Design the visible cover of a robotic mower's drive wheel. It hides the axle screw and gives the wheel its look.

Datum: the wheel's outer face is z = 0, inward negative.

- It lies in a round well of 75.9 mm radius whose floor is at z = -15.
- The floor is 3 mm thick, and open behind. At its edge it has six equally spaced slots, from 71.9 to 75.7 mm radius and 10.6 mm wide.
- A screw head of 8 mm diameter stands 4 mm above the floor at the centre.
- Nothing may stand out past z = 0.
- It goes on by hand, after the axle screw, without tools, and must survive kicks, vibration and hosing. Service staff can reach it from behind the wheel.
- Full sun for years, in a bright colour.
- 60,000 a year.

A bright part in full sun asks for ASA, which keeps its colour. It is moulded with a wall of 2 mm, as a rim, a domed centre over the screw, and six fluted spokes with open windows between them.

Six hooks, moulded on, pass through the slots and catch behind the floor, so no screws are needed. Each is 1.8 mm thick and bends over about 13 mm, because the skirt beside it is cut short. Its barb must spring in by 0.6 mm at the slot. The strain is 1.5 x 1.8 x 0.6 / 13² = 1%, which ASA bears.

The catch sits 0.1 mm behind the floor, so the cover has little room to rattle. The hooks taper to about 9.2 mm width where they pass the slots, which helps them find their way. Their sides lean 3.5°, since the mould's halves shut on each other there and need no slides.

The model, in CadQuery:

```python
"""Wheel face."""

import math
import cadquery as cq

SHUT_OFF = 3.5                  # the lean of an edge along which the halves of a mould shut on each other
SEAT = 3
FACE_R = 75.5
FACE_DEPTH = 15
FACE_WALL = 2
SPOKES = 6
HOOK_W, BARB = 10, 0.8
X, Y, Z = cq.Vector(1, 0, 0), cq.Vector(0, 1, 0), cq.Vector(0, 0, 1)


def tan(degrees):
    return math.tan(math.radians(degrees))


def outline(corners):
    """A closed wire through corners (point, blend); each is rounded by an arc that starts the blend's length before it."""
    arcs = []
    for k, (p, blend) in enumerate(corners):
        a, b = corners[k - 1][0] - p, corners[(k + 1) % len(corners)][0] - p
        blend = min(blend, 0.48 * a.Length, 0.48 * b.Length)
        arcs.append((p + a.normalized() * blend, p, p + b.normalized() * blend))
    edges = []
    for k, (a, p, b) in enumerate(arcs):
        edges += [cq.Edge.makeTangentArc(a, p - a, b), cq.Edge.makeLine(b, arcs[(k + 1) % len(arcs)][0])]
    return cq.Wire.assembleEdges(edges)


def area_normal(points):
    return sum((a.cross(b) for a, b in zip(points, points[1:] + points[:1])), cq.Vector()).normalized()


def meeting(normals):
    """The shortest move that takes a corner one unit along the normal of each face that meets there."""
    a, b, c = (sum((n * n.dot(axis) for n in normals), axis * 1e-4) for axis in (X, Y, Z))
    total = sum(normals, cq.Vector())
    move = cq.Vector(total.dot(b.cross(c)), total.dot(c.cross(a)), total.dot(a.cross(b)))
    return move * (1 / a.dot(b.cross(c)))


def inset(rings, wall):
    """The rings of a lofted body, moved inward so that every face lies wall behind the old one."""
    grid = [[cq.Vector(*p[:3]) for p in ring] for ring in rings]
    hand = math.copysign(1, area_normal(grid[0]).dot(grid[1][0] - grid[0][0]))
    out = []
    for i, ring in enumerate(grid):
        out.append([])
        for j, p in enumerate(ring):
            along = [p - ring[j - 1], ring[(j + 1) % len(ring)] - p]
            across = [(grid[k][j] - p) * (k - i) for k in (i - 1, i + 1) if 0 <= k < len(grid)]
            normals = [a.cross(b).normalized() * hand for a in along for b in across]
            move = meeting(normals) * -wall
            if len(across) == 1:
                cap = area_normal(ring) * hand * (1 if i == 0 else -1)
                move = move + across[0] * ((wall - move.dot(cap)) / across[0].dot(cap))
            out[-1].append((p + move, max(rings[i][j][3] + move.dot(along[0].normalized()), 0.5)))
    return out


def lofted(rings, wall=0):
    """A solid through rings of corners (x, y, z, blend); with wall, the room inside it."""
    return cq.Workplane(obj=cq.Solid.makeLoft([outline(ring) for ring in inset(rings, wall)], True))


def below(z):
    return cq.Workplane("XY").box(400, 400, 400).translate((0, 0, z - 200))


def turned(profile):
    """A solid of revolution about z from its section: corners (r, z)."""
    return cq.Workplane("XZ").polyline(profile).close().revolve(360, (0, 0, 0), (0, 1, 0))


def around(body, count):
    solid = body.val()
    return cq.Workplane("XY").newObject(
        [solid.rotate(cq.Vector(0, 0, 0), Z, 360 * k / count) for k in range(count)]
    )


WEB_Z = -FACE_DEPTH - SEAT                      # the back of the wheel's web
CATCH_Z = WEB_Z - 0.1                           # where the face's hooks catch


def face_form(wall):
    """Rim, domed centre and six fluted spokes; the troughs between them run out into the windows."""
    top, foot = -wall, -FACE_DEPTH - 2
    side = wall * 1.15
    dome = turned([(0, foot), (37 - side, foot), (26 - side, top - 6), (22 - side / 2, top - 2.5), (0, top - 1.5)])
    if wall < FACE_WALL:
        rim = turned([(62 + side, foot), (FACE_R - 0.25, foot), (FACE_R - 0.55, top), (73.5 + side / 2, top)])
    else:
        rim = turned([(62 + side, foot), (FACE_R - 0.5, foot), (FACE_R - 0.5, top - 1)])
    spoke = (
        lofted(
            [
                [(r, y, z, 1.2) for y, z in ((-15.5, foot - 4), (15.5, foot - 4), (w, h), (-w, h))]
                for r, w, h in ((14, 6, -7), (36, 7.5, -2.5), (FACE_R + 6, 8.5, -0.4))
            ],
            wall,
        )
        .cut(cq.Workplane("XY", origin=(0, 0, foot - 9)).circle(21).extrude(30), clean=False)
        .cut(below(foot + 0.5), clean=False)
    )
    radius = FACE_R + 0.2 - wall
    bound = cq.Solid.makeCone(radius, radius - 30 * tan(0.5), 30, cq.Vector(0, 0, foot - 8), Z)
    return (
        dome.union(around(spoke, SPOKES).add(rim), clean=False)
        .intersect(cq.Workplane(obj=bound), clean=False)
    )


def hook_room(z):
    """A hook tapers toward its barb, and is a little under HOOK_W wide where it passes the web."""
    length, width = FACE_R + 6, HOOK_W + 1
    taper = abs(z + 3) * tan(SHUT_OFF)
    return (
        cq.Workplane("XY", origin=(length / 2, 0, -3))
        .rect(length, width)
        .workplane(offset=z + 3)
        .rect(length - 2 * taper, width - 2 * taper)
        .loft(ruled=True)
    )


face = face_form(0).cut(face_form(FACE_WALL), clean=False).cut(below(-FACE_DEPTH))

# the skirt is short, so that the hooks can bend
face = face.cut(
    cq.Workplane("XY", origin=(0, 0, -FACE_DEPTH - 1))
    .circle(FACE_R + 2)
    .circle(FACE_R - 2.6)
    .extrude(FACE_DEPTH + 1 - 5)
)

flute = lofted(
    [
        [(r, y, z, 0.4) for y, z in ((-0.8, h - d), (0.8, h - d), (5, h + 2), (-5, h + 2))]
        for r, h, d in ((27, -4.3, 0.2), (37, -2.4, 0.9), (70, -0.9, 0.7))
    ]
)
face = face.cut(around(flute, SPOKES))

hook = turned(
    [
        (FACE_R - 1.9, -4),
        (FACE_R - 0.1, -4),
        (FACE_R + 0.1, CATCH_Z),
        (FACE_R + BARB, CATCH_Z),
        (FACE_R + BARB, CATCH_Z - 0.6),
        (FACE_R - 0.6, CATCH_Z - 4),
        (FACE_R - 1.6, CATCH_Z - 4),
    ]
).intersect(hook_room(-30))
face = face.union(around(hook, SPOKES))

result = face
```
